This side frame joins the floor, bed and bridge of a plate sealer's press. Positions (y, z) run back from the front seam and up from the bench, in mm.

- Floor, z 23: M4 from below, y 17 and 182.
- Bed edge, M4 threads: z 138.5, y 32, 110, 174.
- Bridge edge, M4 threads: z 330.5, y 162, 190.
- Drawer guides, standing at z 157.5, y 4–86: M4 from above, y 11 and 79.
- Front wall: M3, (11, 50), (11, 125).
- Left light switches: M3, y 156.5 and 175.5, z 240 and 307.
- Right reed switch: M3, (159, 186.5), (173, 186.5).
- Cable tie: M3, (191, 224).
- A 5 mm panel stud slides from (20, 90) to (11, 90), its tip 6.8 outside the bed's edge.

The front wall leaves 8.2 beside the bed. Hands reach the platen through y 19–147, z 173–227. Sealing loads each frame with 6.4 N m from the guide rods. Two per machine, 2,000 a year.

Hands need the space beside the platen, so the frame rises to the bridge only at the rear. Its column starts at y 152, 5 mm behind the access opening. Lower down, a band carries the drawer guides and stands on two legs.

It is laser-cut from 8 mm 6061-T6 plate, then drilled and tapped. That thickness fits the 8.2 mm beside the bed and leaves 2 mm of metal on each side of the M4 threads in the edges. These are 12 mm deep under the guides and 10 mm deep in the feet.

The column is 48 mm deep. With 6.4 N m on a 48 × 8 mm section, less its switch holes, the stress is under 3 MPa. Inner corners have a 10 mm radius.

A 10 mm high slot, open to the front and 20 mm deep, lets the panel stud slide in. All holes in the faces go right through, so one piece serves left and right.

The part in build123d (millimetres):

```python
"""Upright. x runs to the rear, y up."""

from build123d import *

UP = (0, 0, 1)
FRONT = (0, -1, 0)
BACK = (0, 1, 0)
UNDER = (Align.CENTER, Align.CENTER, Align.MAX)
CUT = Mode.SUBTRACT
PITCH = {2: 0.4, 3: 0.5, 4: 0.7, 5: 0.8}
CLEAR = {2: 2.4, 3: 3.4, 4: 4.5, 5: 5.5}


def sides(*points):
    """The points, then their mirror images across the middle plane."""
    return [(s * x, *rest) for s in (1, -1) for x, *rest in points]


def facing(way, points):
    return [Location(Plane(p, z_dir=way)) for p in points]


def level(z, points, way=UP):
    return facing(way, [(x, y, z) for x, y in points])


def across(y, points, way=BACK):
    return facing(way, [(x, y, z) for x, z in points])


base_t = 2
base_z = 21
floor_z = base_z + base_t
front_screws = [(11, 50), (11, 125)]
stud_zs = (90, 200, 286)
frame_half, frame_t, plate_t = 75, 8, 12
frame_from, frame_to, column_from, upright_z = 4, 200, 152, 157.5
bed_z, bridge_z, edge_z = 134, 326, 4.5
bridge_top = bridge_z + plate_t
leg_screws = sides((frame_half + frame_t / 2, 17), (frame_half + frame_t / 2, 182))
leg_threads = across(floor_z, [(y, frame_t / 2) for _, y in leg_screws[:2]], FRONT)
bed_screws, bridge_screws = [(y, bed_z + edge_z) for y in (32, 110, 174)], [(y, bridge_z + edge_z) for y in (162, 190)]
frame_thread = 10
press_y = 60
stroke = 51
block_ys = (11, 79)
block_thread = 12
block_threads = across(upright_z, [(y, frame_t / 2) for y in block_ys])
reed_at = (166, 186.5)
reed_ear = 7
reed_screws = [(reed_at[0] + y, reed_at[1]) for y in (-reed_ear, reed_ear)]
platen_z = 225
platen_t = 14
air_gap = 10
backing_t = 6
backing_z = platen_z + platen_t + air_gap
backing_top = backing_z + backing_t
spring_long = 18
crosshead_z = backing_top + spring_long
crosshead_top = crosshead_z + plate_t
lift_flag = (-49, 106)
switch_holes = (-9.5, 9.5)
lift_switches = [(press_y + lift_flag[1], z) for z in (crosshead_top + 22, crosshead_top + 6 - stroke)]
lift_switch_screws = [(y + v, z) for y, z in lift_switches for v in switch_holes]
upright_ties = [(191, 224)]


def holes(d, places, deep=None):
    with Locations(*places):
        Hole(d / 2) if deep is None else Cylinder(d / 2, deep, align=UNDER, mode=CUT)


def tapped(size, deep, places):
    """Blind threads, drilled three pitches deeper."""
    holes(size, places, deep)
    holes(size - PITCH[size], places, deep + 3 * PITCH[size])


with BuildPart() as upright:
    with BuildSketch() as outline:
        Polygon((frame_from, floor_z), (38, floor_z), (38, 115), (165, 115), (165, floor_z), (frame_to, floor_z), (frame_to, bridge_top),
                (column_from, bridge_top), (column_from, upright_z), (frame_from, upright_z), align=None)
        fillet([v for v in outline.vertices() if floor_z < v.Y < bridge_top and v.X > frame_from], 10)
        with Locations((frame_from, stud_zs[0])):
            SlotOverall(40, 10, mode=CUT)  # lets the lowest panel stud by
    extrude(amount=frame_t)
    holes(CLEAR[4], level(0, bed_screws + bridge_screws))
    holes(3, level(0, front_screws + lift_switch_screws + reed_screws + upright_ties))
    tapped(4, frame_thread, leg_threads)
    tapped(4, block_thread, block_threads)

result = upright.part
```
